A telemetry antenna has to stand out from the leading edge of a drone's left wing root, and the foam there can't hold a threaded socket. This part holds it.
- The foam has a notch 22.2 mm wide, open above, below and in front. It runs about 20 mm back from the leading edge, where the wing is about 23 mm thick.
- A 2 mm coaxial lead arrives through the middle of the notch's back wall.
- The antenna's SMA socket has a 6.35 mm thread and an 8 mm hexagon. It is put in from behind, clamps a wall up to 4 mm thick, and points forward.
- The antenna is screwed on by hand; that must not twist the part loose.
- It is always in sun and weather, and must not shield the antenna.
- It may stand up to 30 mm ahead of the leading edge.
- 1,000 a year, from two-part tools.

Sun and radio waves rule out most choices: metal would shield the antenna, and many plastics turn brittle outdoors. ASA keeps its strength in sunlight and moulds easily.

The part is a hollow block, 22 x 17 mm at its root and 44 mm long, closed at the front by a 2 mm wall with a 6.5 mm hole for the socket. About 20 mm sits in the notch and 24 mm stands clear. Its flat sides are glued to the foam, so tightening the antenna pushes on flat faces instead of spinning a round plug.

The back is fully open, which lets the socket and its lead go in from behind. It also lets one core form the whole inside. Outside and inside both taper by 1 degree, so the wall stays 2 mm and the tool opens straight along the block. Rounded front edges soften the part that stands in the wind.

CAD program (CadQuery, mm):

```python
"""Antenna mount. A hollow block in the left leading edge, drawn along z from its root."""

import cadquery as cq

ANTENNA_MOUNT = (22, 17, 44)
ANTENNA_WALL = 2

wide, high, long = ANTENNA_MOUNT
outline = cq.Sketch().rect(wide, high).vertices().fillet(5)
bore = (
    cq.Sketch()
    .rect(wide - 2 * ANTENNA_WALL, high - 2 * ANTENNA_WALL)
    .vertices()
    .fillet(3)
)

cavity = cq.Workplane("XY").placeSketch(bore).extrude(long - ANTENNA_WALL, taper=1)
mount = (
    cq.Workplane("XY")
    .placeSketch(outline)
    .extrude(long, taper=1)
    .faces(">Z")
    .edges()
    .fillet(2)
    .cut(cavity)
    .faces(">Z")
    .workplane(origin=(0, 0, long))
    .hole(6.5, ANTENNA_WALL)
)

result = mount
```
